- Shields the upper side of a 1:14 excavator's bucket cylinder from falling rubble, above all where the rod leaves the barrel.
- Datum: the cylinder's axis and its base pin.
- The barrel is 18 mm across and ends, with its gland, 136.5 mm from the base pin. The rod is 8 mm.
- Two bands on the barrel, at 62 to 65 and 112 to 115 mm, each have a flat foot 8 mm wide, 17 mm above the axis. The guard is glued to these.
- An oil pipe of 3 mm runs beside the barrel, its centre 14 mm from the axis.
- With the rod drawn in, its pin is 147 mm from the base pin. A link turns round that pin, with an end radius of 6.5 mm. It runs on forward from there, 13 mm high, and then rises 6 degrees from the cylinder's axis.
- Outdoors: wet soil, stones.
- 100 a year.

Rubble falls from above, so a shallow channel over the barrel is enough; the underside stays open and sheds dirt. I laser-cut and bend it from 1 mm stainless 304, which survives chipped paint.

Its flat back rests on the two band feet, 17 mm above the axis. The flanges turn down 7 mm and stiffen the sheet. They end 11 mm above the axis, so the link's end passes 4.5 mm below them with the rod drawn in. From its pin the link rises 1 mm toward them over the guard's last 9 mm, which leaves 3.5 mm at the front end.

The channel is 22 mm wide, more than the barrel. Its sides stay 1.5 mm inside the oil pipe.

It runs from 56 to 156 mm, which covers both bands, the gland and the next 19.5 mm of rod. At full stroke the rest of the rod is bare. A longer guard would overhang further than the 41 mm it already does beyond the front band.

The part in build123d (millimetres):

```python
"""Ram guard. z runs along the cylinder's axis from the base pin; the upper side is toward -x."""

import math
from functools import cache
from build123d import *

def polar(r, angle, about=(0, 0)):
    return about[0] + r * math.cos(math.radians(angle)), about[1] + r * math.sin(math.radians(angle))


def heading(a, b):
    return math.degrees(math.atan2(b[1] - a[1], b[0] - a[0]))


Z = Vector(0, 0, 1)
RAM_GUARD_OFF = 17
RAM_GUARD_SECTION = [(-RAM_GUARD_OFF + 6, 11), (-RAM_GUARD_OFF - 1, 11, 1), (-RAM_GUARD_OFF - 1, -11, 1), (-RAM_GUARD_OFF + 6, -11)]


def rounded_edges(points, radii, closed):
    """Lines from point to point, with a tangent arc at each corner that has a radius."""
    edges, turns, n = [], [], len(points)
    for k, (p, r) in enumerate(zip(points, radii)):
        if r and (closed or 0 < k < n - 1):
            a, b = (points[k - 1] - p).normalized(), (points[(k + 1) % n] - p).normalized()
            half = math.radians(a.get_angle(b)) / 2
            turns.append((p + a * (r / math.tan(half)), p + (a + b).normalized() * (r / math.sin(half) - r), p + b * (r / math.tan(half))))
        else:
            turns.append((p, None, p))
    for k, (start, middle, end) in enumerate(turns):
        if middle is not None:
            edges.append(Edge.make_three_point_arc(start, middle, end))
        if (closed or k < n - 1) and (turns[(k + 1) % n][0] - end).length > 1e-6:
            edges.append(Edge.make_line(end, turns[(k + 1) % n][0]))
    return edges


def outline(points):
    """A sketch through corners (u, v) or (u, v, radius)."""
    if not isinstance(points, (list, tuple)):
        return points
    return Face(Wire(rounded_edges([Vector(*p[:2]) for p in points], [p[2] if len(p) > 2 else 0 for p in points], True)))


def strip(path, t):
    """The section of a bent sheet: it lies left of the path, whose corners give the inside radii."""
    near, far = [], []
    for k, p in enumerate(path):
        before = heading(path[k - 1], p) if k else heading(p, path[1])
        turn = (heading(p, path[k + 1]) - before + 180) % 360 - 180 if k < len(path) - 1 else 0
        r = p[2] if len(p) > 2 else 0
        near.append((*p[:2], r and r + t * (turn > 0)))
        far.append((*polar(t / math.cos(math.radians(turn / 2)), before + turn / 2 + 90, p), r and r + t * (turn < 0)))
    return near + far[::-1]


def plan(sketch, z0, z1, mode=Mode.ADD):
    """Extrudes a sketch in (x, y)."""
    extrude(Plane.XY.offset(z0) * outline(sketch), amount=z1 - z0, dir=Z, mode=mode)


@cache
def make_ram_guard():
    with BuildPart() as p:
        plan(strip(RAM_GUARD_SECTION, 1), 56, 156)
    return p.part


result = make_ram_guard()
```
